This part joins a vacuum pump's housing to its motor, in line, and lets cooling air in between. Positions are (across, up) from the shaft, depths from the housing's face.

- Housing: M8 threads at (±45, 104) and (±45, -80); 5 mm dowels standing out 8 mm at (0, 108) and (0, -84). Stay within its section: 150 mm wide, from 116 above to 92 below.
- Motor: face at 29 mm, set by the coupling. Flange 120 mm, spigot 80 x 3 mm, four M6 threads on a 100 mm circle at 45°.
- Fan: 126 mm across, turning between 2 and 13.5 mm, fed from the motor side.
- Lifting plate: flat, on the motor side under the upper M8 bolts; it pulls up with 350 N.

The motor and its switchgear weigh about 14 kg, centred some 100 mm beyond the flange: 14 N m. Running torque is 5 N m. Room air, 13 to 40 °C. Make 3,000 a year.

The adaptor has to centre the motor, carry it and still let air through to the fan. A ribbed, hollow shape like this suits die casting in aluminium A380, and 3,000 a year pays for the die. The side walls are about 3 mm and the end wall 4 mm.

The motor stands on four lugs, 5 mm proud of the end wall and round a 108 mm eye. Air enters between them through about (377 - 4 x 24) x 5 = 1,400 mm², less a little for short ribs beside the lugs. The motor's weight pulls each upper screw with 14,000 / (2 x 70.7) = 99 N. The screw heads are sunk 2 mm into the lugs, and so clear the fan by 2.5 mm.

The 80 mm seat is bored in one set-up with the dowels' hole and slot, which keeps the shafts in line. The slot lets the second dowel stop rotation without fighting the first.

The upper bolts run through posts 24 mm long, so the lifting force bypasses the thin end wall.

The part in build123d (millimetres):

```python
"""Motor adaptor."""

import math
from collections import namedtuple
from build123d import *

AXIS = 110  # shaft over the floor
BODY_W = 150
CORNER_R = 10
TOP = 116
DRAFT = 1.5
DIE_WALL = 4
DIE_STOCK = 0.5
BASE_TOP = 18
BOTTOM = BASE_TOP - AXIS
ADAPTOR_L, ADAPTOR_PAD, AIR_EYE = 24, 5, 108
AIR_RIB, AIR_RIB_R, AIR_RIB_H, AIR_RIB_PITCH = (15, 4), 63, 4, 17
UPPER_BOLTS, LOWER_BOLTS = [(-45, 104), (45, 104)], [(-45, -80), (45, -80)]
ADAPTOR_DOWELS, SMALL_DOWEL, LOWER_SEAT, MOTOR_SEAT = [(0, 108), (0, -84)], (5, 16), 15, 22
DOWEL_SLOT = (6, SMALL_DOWEL[0])  # along the dowels' line: the second dowel only keeps the adaptor from turning
MOTOR_SPIGOT = 80
MOTOR_PCD = 100
MOTOR_SCREWS = [tuple(p.position)[:2] for p in PolarLocations(MOTOR_PCD / 2, 4, 45)]
G34, G14, G18 = 26.44, 13.16, 9.73  # pipe threads G3/4, G1/4 and G1/8
THREADS = {4: (0.7, 3.3), 5: (0.8, 4.2), 6: (1, 5), 8: (1.25, 6.8), 18: (1, 17), G18: (0.907, 8.8), G14: (1.337, 11.8), G34: (1.814, 24.5)}  # pitch, core
UP = (Align.CENTER, Align.CENTER, Align.MIN)
WAYS = {"+X": (1, 0, 0), "-X": (-1, 0, 0), "+Y": (0, 1, 0), "-Y": (0, -1, 0), "+Z": (0, 0, 1), "-Z": (0, 0, -1)}
DRILL_POINT, LEAD_IN = 140, 30


def tan(degrees):
    return math.tan(math.radians(degrees))


def side(way, level):
    """The plane at that coordinate, looking that way."""
    return Plane(Vector(WAYS["+" + way[1]]) * level, x_dir=WAYS["+Y" if way[1] == "X" else "+X"], z_dir=WAYS[way])


def on(plane, points):
    """Points of a piece as they fall on a plane."""
    return [tuple(plane.to_local_coords(Vector(p)))[:2] for p in points]


Holes = namedtuple("Holes", "kind d depth at")
Machined = namedtuple("Machined", "way level holes")
CENTRE, GROOVE_W = [(0, 0)], 3
DOWEL_HOLES = Holes("ream", SMALL_DOWEL[0], SMALL_DOWEL[1] / 2 + 0.5, ADAPTOR_DOWELS)
ADAPTOR_FACES = [
    Machined("-Z", 0, [
        Holes("ream", MOTOR_SPIGOT, ADAPTOR_L + ADAPTOR_PAD + 1, CENTRE), DOWEL_HOLES._replace(at=ADAPTOR_DOWELS[:1]),
        Holes("drill", 9, ADAPTOR_L + 1, UPPER_BOLTS + LOWER_BOLTS), Holes("drill", 6.6, ADAPTOR_L + ADAPTOR_PAD + 1, MOTOR_SCREWS)]),
    Machined("+Z", ADAPTOR_L + ADAPTOR_PAD, [])]


def core_hole(holes, face):
    """The drilling that goes before a tap or reamer, unless the face has one of that size."""
    if holes.kind == "ream" and holes.d <= 8:
        return [holes._replace(kind="drill", d=holes.d - 0.2, depth=holes.depth + 1)]
    if holes.kind == "tap" and all(other.d != THREADS[holes.d][1] for other in face.holes):
        pitch, core = THREADS[holes.d]
        return [holes._replace(kind="drill", d=core, depth=holes.depth + 3 * pitch)]
    return []


def machine(faces):
    """Faces the piece that is being built, and cuts each face's holes."""
    for face in faces:
        plane = side(face.way, face.level)
        with Locations(plane):
            Box(600, 600, 50, align=UP, mode=Mode.SUBTRACT)
            for kind, d, depth, at in [h for holes in face.holes for h in core_hole(holes, face) + [holes]]:
                inner, outer = ((d - GROOVE_W) / 2, (d + GROOVE_W) / 2) if kind == "groove" else (0, d / 2)
                point = outer / tan(DRILL_POINT / 2) * (kind == "drill")
                hole = turned((inner, 0), (inner, -depth - point), (outer, -depth), (outer + depth * tan(LEAD_IN) * (kind == "lead"), 0))
                with Locations(*on(plane, at)):
                    add(hole, mode=Mode.SUBTRACT)


def turned(*profile):
    """A profile of (radius, z), turned about z."""
    return Solid.revolve(Face(Wire.make_polygon([(r, 0, z) for r, z in profile])), 360, Axis.Z)


def pad(plane, at, size, height, radius=0, taper=DRAFT):
    """Drafted bosses (size: a diameter) or blocks with round corners (size: two sides) that stand on a plane."""
    with BuildPart() as pads:
        with BuildSketch(plane):
            with Locations(*on(plane, at)):
                RectangleRounded(*size, radius) if radius else Circle(size / 2)
        extrude(amount=height, taper=taper)
    return pads.part


def corners(sketch):
    """The vertices of a sketch at which its outline kinks."""
    def kinks(vertex):
        a, b = [edge % end for edge in sketch.edges() for end in (0, 1) if (edge @ end - Vector(vertex)).length < 1e-4]
        return a.cross(b).length > 0.1
    return sketch.vertices().filter_by(kinks)


def body_outline(inset=0, width=BODY_W):
    """The housing's section, which the adaptor shares."""
    with BuildSketch() as outline:
        with Locations((0, TOP - inset)):
            Rectangle(width - 2 * inset, TOP - BOTTOM - 0.5 - 2 * inset, align=(Align.CENTER, Align.MAX))
        fillet(outline.vertices().group_by(Axis.Y)[-1], CORNER_R - inset)
        fillet(outline.vertices().group_by(Axis.Y)[0], 3)
    return outline.sketch


def motor_adaptor_casting():
    joint, high = side("+Z", -DIE_STOCK), ADAPTOR_L - DIE_WALL + DIE_STOCK
    lug = pad(side("+Z", ADAPTOR_L - DIE_WALL), [(MOTOR_PCD / 2 + 2, 0)], (29, 24), DIE_WALL + ADAPTOR_PAD + DIE_STOCK, 4, 3)
    rib = pad(side("+Z", ADAPTOR_L), [(AIR_RIB_R, 0)], AIR_RIB, AIR_RIB_H, 1.5, 5)
    with BuildPart() as adaptor:
        with BuildSketch(joint):
            add(body_outline(0.2))
        extrude(amount=ADAPTOR_L + DIE_STOCK, taper=1)
        fillet(adaptor.edges().group_by(Axis.Z)[-1], 2)
        with BuildSketch(joint) as room:
            add(body_outline(DIE_WALL - 1))
            for places, width in ((UPPER_BOLTS, 15), (LOWER_BOLTS, 19), (ADAPTOR_DOWELS, 10)):
                with Locations(*[(x, y + math.copysign(8, y)) for x, y in places]):
                    SlotCenterToCenter(16, width, rotation=90, mode=Mode.SUBTRACT)
            fillet(corners(room), 3)
        extrude(amount=high, taper=2.5, mode=Mode.SUBTRACT)
        fillet(adaptor.edges().filter_by_position(Axis.Z, high - 0.6, high - 0.4), 1.5)
        add(pad(side("-Z", ADAPTOR_L), CENTRE, AIR_EYE, DIE_WALL, taper=5), mode=Mode.SUBTRACT)
        with PolarLocations(0, 4, 45):  # the motor stands on four lugs; air comes in between them, past ribs
            add([lug, *[rib.rotate(Axis.Z, 45 + k * AIR_RIB_PITCH) for k in (-1, 0, 1)]])
        add(pad(joint, ADAPTOR_DOWELS, 4.4, 9, taper=3), mode=Mode.SUBTRACT)
        add(pad(side("-Z", ADAPTOR_L), ADAPTOR_DOWELS, 6.5, 11, taper=3), mode=Mode.SUBTRACT)
        add(pad(joint, UPPER_BOLTS, 8.4, high, taper=2), mode=Mode.SUBTRACT)
        add(pad(joint, LOWER_BOLTS, 8.4, LOWER_SEAT - 2, taper=2.5), mode=Mode.SUBTRACT)
        add(pad(side("-Z", ADAPTOR_L), LOWER_BOLTS, 15, ADAPTOR_L - LOWER_SEAT, taper=3), mode=Mode.SUBTRACT)
        add(pad(side("+Z", ADAPTOR_L - DIE_WALL), MOTOR_SCREWS, 13, MOTOR_SEAT - ADAPTOR_L + DIE_WALL, taper=10), mode=Mode.SUBTRACT)
    return adaptor.part


with BuildPart() as adaptor:
    add(motor_adaptor_casting())
    machine(ADAPTOR_FACES)
    with BuildSketch(), Locations(ADAPTOR_DOWELS[1]):
        SlotOverall(*DOWEL_SLOT, rotation=90)
    extrude(amount=DOWEL_HOLES.depth, mode=Mode.SUBTRACT)

result = adaptor.part
```
